- Closes the gear case of a spinning, lifting mop pad from below. Datum: spindle axis; x forward, y outward (left), depth down from the upper face of the case's plate, above which its dome rises 12.5.
- Case: open edge at depth 16, its outline about 24.2 round the spindle and 14.3 round (29.8, 33.1) and (43.3, 36.7). Pilot holes of 1.8 at (7.3, −24.0), (−20.6, 14.4), (48.3, 50.3).
- Two 3 mm gear pins, at (17.1, 19.0) and (29.8, 33.1), end at depth 18, on the chassis floor. That floor has a 15.3 hole round the spindle, and three of 5.2 for the heads of the ST2.2 case screws.
- Output gear: underside at depth 9.3, with a 14.05 hub below it. Spindle: 10, turning and sliding.
- Drag ring, turning with the spindle: 12.5 outside, depth 13.1 to 16.9. Clutch spring round it: 13.8 outside, depth 13.2 to 16.8. Its 0.7 tail points forward to x 9.4, 1 inward of centre, and must not turn.
- A sensor stands on the part, 9.6 from the axis.
- Output torque up to 0.35 N m; greased.
- 300,000 a year, and as many mirrored.

At 0.35 N m the last mesh pushes with 350 / 20.8 = 17 N, so this part must hold gear pins and spindle in line. PBT with 30 % glass is stiff and shrinks little, and moulds as a plate with an edge gate.

The plate is 2 thick and fills the space between case and chassis floor. The pin holes are 3.1 and go right through, because the floor below shuts the pins in. That saves two caps.

A hub 18.6 across rises to depth 9.4 and carries the output gear. It stays inside the sensor's 9.6 radius. Its bore is 14.14 at the bottom and widens upward for draft; gear hub and clutch spring share it. A 1 mm slot through its wall holds the spring's tail.

Below, a 10.3 bore guides the spindle. A 15 mm snout lengthens it through the chassis hole.

The part in CadQuery (millimetres):

```python
"""Left mop cover. Origin on the spindle axis, at the upper face of the case's plate; X forward, Z down.
It is drawn with Y outward, and mirrored last, so that the result's Y points inward (right).
Z_FLOOR, DRUM_Z (the drag ring), MOP_TOP and MOP_GEAR_Z are heights over the ground."""

from math import acos, atan2, cos, degrees, dist, radians, sin, tan
import cadquery as cq

WALL = 2
DRAFT, TALL = 1, 0.55  # draft of short and of tall walls
CLEAR_S = 2.5


def polar(r, angle, about=(0, 0)):
    return about[0] + r * cos(radians(angle)), about[1] + r * sin(radians(angle))


def bearing_to(a, b):
    return degrees(atan2(b[1] - a[1], b[0] - a[0]))


Z_FLOOR = 22.5
PINION, FIRST_BIG = (0.5, 12, 0.35), (0.5, 44, -0.35)
FIRST_SMALL, SECOND_BIG = (0.7, 12, 0.35), (0.7, 42, -0.35)
SECOND_SMALL = (0.8, 12, 0.35)
MOP_GEAR = (0.8, 52, -0.35)
PIN_EYE = 3.1
CASE_DEPTH = 16
TIP_TO_SCREW = 3.8  # from a gear's tips to the middle of a cover screw


def centres(a, b):
    return a[0] * (a[1] + b[1]) / 2


def screw_beside(gear, angle, about=(0, 0)):
    """The place of a cover screw whose boss clears that gear's teeth."""
    module, count, shift = gear
    return polar(module * (count / 2 + 1 + shift) + TIP_TO_SCREW, angle, about)


SPINDLE_D = 10
DRUM_Z = (23.6, 27.4)
CLUTCH_BEND = 1
CLUTCH_TAIL = 9.4
MOP_TOP, MOP_GEAR_Z = Z_FLOOR + CASE_DEPTH + WALL, 31.2
MOP_SECOND = polar(centres(SECOND_SMALL, MOP_GEAR), 48)
MOP_FIRST = polar(centres(FIRST_SMALL, SECOND_BIG), 48, MOP_SECOND)
MOP_MOTOR = polar(centres(PINION, FIRST_BIG), 15, MOP_FIRST)
MOP_SCREWS = [screw_beside(MOP_GEAR, -73), screw_beside(MOP_GEAR, 145), polar(14.5, 70, MOP_MOTOR)]


def hull(*circles):
    """A band round circles (centre, radius), given anticlockwise."""
    pairs = list(zip(circles, circles[1:] + circles[:1]))
    out = [bearing_to(a, b) - degrees(acos((ra - rb) / dist(a, b))) for (a, ra), (b, rb) in pairs]
    band = cq.Workplane("XY", origin=(0, 0, CASE_DEPTH)).moveTo(*polar(circles[0][1], out[-1], circles[0][0]))
    for k, ((a, ra), (b, rb)) in enumerate(pairs):
        middle = polar(ra, out[k - 1] + (out[k] - out[k - 1]) % 360 / 2, a)
        band = band.threePointArc(middle, polar(ra, out[k], a)).lineTo(*polar(rb, out[k], b))
    return band.close()


def discs(d, points):
    """Discs as thick as the plate, at its height."""
    return cq.Workplane("XY", origin=(0, 0, CASE_DEPTH)).pushPoints(points).circle(d / 2).extrude(WALL)


def mop_outline(grow):
    return (
        hull(((0, 0), 24.4 + grow), (MOP_FIRST, 14.5 + grow)).extrude(WALL)
        .union(hull((MOP_FIRST, 14.4 + grow), (MOP_MOTOR, 14.5 + grow)).extrude(WALL))
    )


# the chassis floor shuts its pins in
plate = (
    mop_outline(-0.25)
    .union(discs(5.9, MOP_SCREWS))
    .cut(discs(CLEAR_S, MOP_SCREWS))
    .cut(discs(PIN_EYE, [MOP_FIRST, MOP_SECOND]))
    .faces("<Z").edges(cq.selectors.RadiusNthSelector(1)).chamfer(0.3)
)

bottom = MOP_TOP - MOP_GEAR_Z + 0.1
top = CASE_DEPTH + 5
seat = MOP_TOP - DRUM_Z[0]
short, tall = tan(radians(DRAFT)), tan(radians(TALL))

hub = (
    cq.Workplane("XZ")
    .polyline([
        (0, bottom),
        (18.6 / 2 - (CASE_DEPTH - bottom) * short, bottom),
        (18.6 / 2, CASE_DEPTH),
        (15 / 2, CASE_DEPTH + WALL),
        (15 / 2 - (top - CASE_DEPTH - WALL) * short, top),
        (0, top),
    ])
    .close()
    .revolve(360, (0, 0), (0, 1))
)

# seat of the gear's hub and of the clutch, with a slot for its tail
bore_r = (SPINDLE_D + 0.3) / 2
bore = (
    cq.Workplane("XZ")
    .polyline([
        (0, bottom),
        (14.14 / 2 + (seat - bottom) * tall, bottom),
        (14.14 / 2, seat),
        (bore_r + (seat - CASE_DEPTH) * tall, seat),
        (bore_r + (top - CASE_DEPTH) * tall, top),
        (0, top),
    ])
    .close()
    .revolve(360, (0, 0), (0, 1))
)
slot_length = CLUTCH_TAIL + 0.5
slot = (
    cq.Workplane("XY")
    .center(slot_length / 2, -CLUTCH_BEND)
    .rect(slot_length + 2 * seat * tall, 1 + 2 * seat * tall)
    .extrude(seat, taper=TALL)
)
lead_in = cq.Workplane(obj=cq.Solid.makeCone(14.2 / 2 + 0.4, 14.2 / 2 - 0.2, 0.6, cq.Vector(0, 0, bottom)))

result = plate.union(hub).cut(bore).cut(slot).cut(lead_in).mirror("XZ")
```
